Two racks on one pinion keep a gripper's jaws centred; this part ties a jaw's drive pin to that pinion. Datum: the pin's axis, on the slot's centreline.
- Pin: 3.175, with as little play as will slide.
- Pinion: module 0.5, 14 teeth, 20°, shifted by 0.35, on the centreline. Its axis is 17 from the pin when the jaws are shut and 29.7 when open.
- The rack slides in a slot 13.2 wide and 2.8 high, against one side wall. That wall is interrupted for 1.4 to each side of the pinion's axis.
- The slot's round end, radius 6.6, is centred 1.8 beyond the pin when open.
- It must go in through an 8 mm wide channel above the slot.
- The opposite rack uses the other half of the slot.
- Load: 87 N along the slot. Clean, greased.
- 2,000 a year.

A flat part with fine teeth: the blank is laser-cut from 16MnCr5, the eye drilled and the teeth cut, then it is case hardened and its faces, back and eye are ground. At 2.7 thick it has 0.1 of play in the slot's height.

The back runs 35 mm past the pin, so it always bears on both sides of the gap in the wall. Thirteen tooth gaps cover the 12.7 stroke, about eight pitches, with some to spare at each end. The eye is 0.015 over the pin and open on its far side. That keeps the rack 7.8 wide, so it drops through the 8 mm channel; a closed eye would not pass. Beyond the eye is a toe, rounded like the slot's end. It stands 0.115 off the wall and its back ends 1.5 past the pin, so it would stop a loose rack from swinging about the pin only after 4.4°; at work the wall on one side and the pinion's teeth on the other keep the rack straight. The back is eased by 0.1 near the eye, where the pin does the guiding.

The model, in CadQuery:

```python
"""Rack. Origin: the pin's eye, on the underside. The teeth point to -Y."""

import math
import cadquery as cq

DOWEL_D = 3.175  # 1/8 in dowel pin
CHANNEL_W = 8
RACK_SLOT_W = 13.2
HOLE_LEAD = 0.3  # chamfer at a hole's mouth
PIN_D = DOWEL_D
PIN_X = 17  # from the pinion's axis when the jaws are shut
PIN_EYE_D = PIN_D + 0.015  # sliding fit in the rack
MODULE = 0.5
TEETH = 14
SHIFT = 0.35
PRESSURE_ANGLE = 20
GEAR_T = 2.7
RACK_PLAY = 0.015
RACK_L, RACK_EYE_SIDE, RACK_GUSSET_L, RACK_GUSSET_R = 35, 3.4, 11, 4  # its back bridges the gap in the slot's wall over the whole stroke
RACK_TOE = 1.5  # its back runs on so far past the pin's axis; the toe has the round of the slot's end, less the play and the ease
RACK_EYE_CUT, RACK_EYE_GAP = 1.2, 2.2  # the eye is open on its far side, so that the rack passes the channel
RACK_EASE, RACK_EASE_L = 0.1, 12  # off the back near the eye, where the pin guides it
RACK_GAPS = range(-2, 11)  # counted from the one that faces the pinion when the jaws are shut
PITCH_R, TOOTH_PITCH = MODULE * TEETH / 2, MODULE * math.pi
RACK_LINE = PITCH_R + MODULE * SHIFT
RACK_BACK = RACK_SLOT_W / 2 - RACK_PLAY
RACK_TOE_END = (RACK_TOE + math.sqrt((RACK_BACK - RACK_EASE) ** 2 - (CHANNEL_W / 2) ** 2), CHANNEL_W / 2)

tip, eased, slope = RACK_LINE - MODULE, RACK_BACK - RACK_EASE, math.tan(math.radians(PRESSURE_ANGLE))
mouth, floor, root = TOOTH_PITCH / 4 + MODULE * slope, TOOTH_PITCH / 4 - 1.25 * MODULE * slope, RACK_LINE + 1.25 * MODULE

rack = (
    cq.Workplane("XY")
    .moveTo(-RACK_EASE_L, eased)
    .lineTo(RACK_TOE, eased)
    .tangentArcPoint(RACK_TOE_END, relative=False)
    .lineTo(RACK_EYE_SIDE, -RACK_EYE_CUT)
    .lineTo(-RACK_EYE_SIDE, -RACK_EYE_CUT)
    .lineTo(-RACK_GUSSET_L, tip)
    .lineTo(-RACK_L, tip)
    .lineTo(-RACK_L, RACK_BACK)
    .lineTo(-RACK_EASE_L - RACK_EASE, RACK_BACK)
    .close()
    .extrude(GEAR_T)
    .edges(cq.selectors.NearestToPointSelector((-RACK_GUSSET_L, tip, GEAR_T / 2)))
    .fillet(RACK_GUSSET_R)
)
rack = rack.cut(
    cq.Workplane("XY").center(0, -RACK_EYE_CUT / 2).rect(RACK_EYE_GAP, RACK_EYE_CUT).extrude(GEAR_T)
)

gap = (
    cq.Workplane("XY")
    .polyline([(-mouth, tip), (mouth, tip), (floor, root), (-floor, root)])
    .close()
    .extrude(GEAR_T)
)
for k in RACK_GAPS:
    rack = rack.cut(gap.translate((-PIN_X - k * TOOTH_PITCH, 0, 0)))

rack = (
    rack.faces(">Z")
    .workplane(origin=(0, 0, GEAR_T))
    .cskHole(PIN_EYE_D, PIN_EYE_D + 2 * HOLE_LEAD, 90)
)

result = rack
```
